This is the room-side handle of an entrance door, pressed down to draw the latch and pulled to shut the door. It stands in a recess 20.2 mm in diameter and 3 mm deep; from the recess's floor, 9.5 mm above the door's face, an 8 mm square spindle rises 23.6 mm, with a seat 4 mm wide, 7 mm long and 2 mm deep centred 16 mm up on the side toward the hinges. An M5 x 8 dog-point screw in that seat must hold the lever, out of sight. The grip points toward the hinges and leaves at least 35 mm for fingers. It takes 200 N pressed on its end and 500 N pulled away from the door, 50 mm from the axis; 4,000 a year, indoors.

Neck, grip and square socket are cast together in zinc, then tapped, polished and chromed.

The neck tapers from 20 mm at the recess to 21 mm and is 30 mm high, so the grip's flat back is 39.5 mm from the door. The grip is half-round, 118 mm long, narrowing from 11 to 8.5 mm radius and dropping 9 mm toward its end. It is cored from behind to a 3.5 mm wall, which keeps the casting even.

The weakest section is where the hollow starts, 11 mm from the axis. The 200 N press gives 21 N m and about 55 MPa there. The 500 N pull bends the half-ring its weaker way, to about 140 MPa, against some 220 MPa yield.

The screw's hole enters the neck 16 mm up, under the grip, through 6 mm of metal. The socket narrows inward and has about 0.15 mm of play at the spindle's end, where the lever would otherwise rattle most.

CAD program (CadQuery, mm):

```python
"""Inner lever."""

import math

import cadquery as cq

SQUARE, SQUARE_R = 8, 0.5  # EN 1906 spindle
LEVER_L, LEVER_ROOT, LEVER_TIP, NECK_D, NECK_H = 118, 11, 8.5, 21, 30
NECK_FOOT = 20
GRUB_D = 5
GRUB_Z = 16
LEVER_WAVE = (0, 2, 6, 8.5, 9)  # how far the grip drops, at even steps along it


def socket(z, depth, draft=1.8, play=0.1):
    """A square hole for the spindle, from z to its narrow end at z + depth."""
    side = SQUARE + play
    grow = depth * math.tan(math.radians(draft))
    wide = cq.Sketch().rect(side + 2 * grow, side + 2 * grow).vertices().fillet(SQUARE_R + grow)
    narrow = cq.Sketch().rect(side, side).vertices().fillet(SQUARE_R)
    return (
        cq.Workplane("XY", origin=(0, 0, z))
        .placeSketch(wide, narrow.moved(cq.Location((0, 0, depth))))
        .loft()
    )


def grip(hand, wall=0):
    """The lever's half-round grip, or the hollow that lies one wall inside it; hand is -1 or 1, the way along y that it drops."""
    sections = []
    for k, drop in enumerate(LEVER_WAVE):
        s = k / (len(LEVER_WAVE) - 1)
        place = cq.Location((-s * LEVER_L, hand * drop, NECK_H), (0, 90 + 2 * s, 0))
        radius = LEVER_ROOT + s * (LEVER_TIP - LEVER_ROOT) - wall
        sections.append(cq.Workplane(cq.Plane(place)).circle(radius).val())
    bar = cq.Workplane(obj=cq.Solid.makeLoft(sections))
    if not wall:
        bar = bar.faces("<X").edges().fillet(3)
    upper = cq.Workplane("XY", origin=(-LEVER_L / 2, 0, NECK_H)).box(
        2 * LEVER_L, 6 * LEVER_ROOT, 2 * LEVER_ROOT, centered=(True, True, False)
    )
    return bar.intersect(upper)


def lever_casting(hand):
    root_end = (
        cq.Workplane("XY", origin=(0, 0, NECK_H))
        .sphere(LEVER_ROOT, angle1=0, angle2=90, angle3=180)
        .rotate((0, 0, 0), (0, 0, 1), -90)
    )
    # cored from behind
    x0, x1 = -NECK_D / 2 - 0.3, 4 - LEVER_L
    core_ends = (
        cq.Workplane("XZ")
        .polyline([
            (x0 + 1, NECK_H - 20),
            (x0 - 1, NECK_H + 20),
            (x1 + 1, NECK_H + 20),
            (x1 - 1, NECK_H - 20),
        ])
        .close()
        .extrude(2 * NECK_D, both=True)
    )
    core = grip(hand, 3.5).intersect(core_ends)
    neck = cq.Workplane(obj=cq.Solid.makeCone(NECK_FOOT / 2, NECK_D / 2, NECK_H))
    return (
        root_end.union(grip(hand))
        .cut(core)
        .union(neck)
        .cut(socket(0, NECK_H + LEVER_ROOT - 3.5, 0.6, -0.15))  # 0.15 of play at the spindle's end
    )


casting = lever_casting(-1)
d = GRUB_D
z = GRUB_Z

grub_hole = cq.Workplane("YZ").center(0, z).circle(d / 2).extrude(-NECK_D)

result = casting.cut(grub_hole)
```
